Rain that gets past the edge of a mower's keypad must not reach the display and key openings in the lid below it. The part sits in a 78 × 80 mm recess under the keypad panel, with corners of 12 mm radius, where 3.25 mm remain between panel and lid; inside it, measured from the recess's centre, it must stay clear of a display opening that reaches 31 mm to one side and of a fence that reaches 27 mm to the other and 34 mm both ways across. The panel's holder can take 60 N of push, and 50,000 mowers are built a year.

A wide, shallow gap and a push of at most 60 N rule out solid rubber, so this is a frame of soft closed-cell EPDM foam. It is 5 mm thick and is squeezed to 3.25 mm, or 35 %, which takes up unevenness in both mouldings. The frame covers about 1,400 mm², so a foam that pushes back with 0.036 N/mm² at that squeeze gives 50 N.

The outside measures 77.8 × 79.8 mm, 0.1 mm inside the recess on each side, so the recess locates it. The band is 5 mm wide and leaves about 1 mm to the fence. A flat frame of constant thickness needs only a steel-rule die and sheet stock.

CAD program (CadQuery, mm):

```python
"""Keypad seal."""

import cadquery as cq

KEYPAD = (82, 84, 14)  # length, width, corner
KEYPAD_SEAL = (5, 5)  # soft closed-cell EPDM foam, which pushes with 50 N in all: width, thickness
SEAL_FRAME = (KEYPAD[0] - 4.2, KEYPAD[1] - 4.2, KEYPAD[2] - 2.1)  # outside of the keypad's seal

length, width, corner = SEAL_FRAME
wide, thick = KEYPAD_SEAL
opening = (
    cq.Workplane("XY")
    .rect(length - 2 * wide, width - 2 * wide)
    .extrude(thick)
    .edges("|Z")
    .fillet(corner - wide)
)
seal = (
    cq.Workplane("XY")
    .rect(length, width)
    .extrude(thick)
    .edges("|Z")
    .fillet(corner)
    .cut(opening)
)

result = seal
```
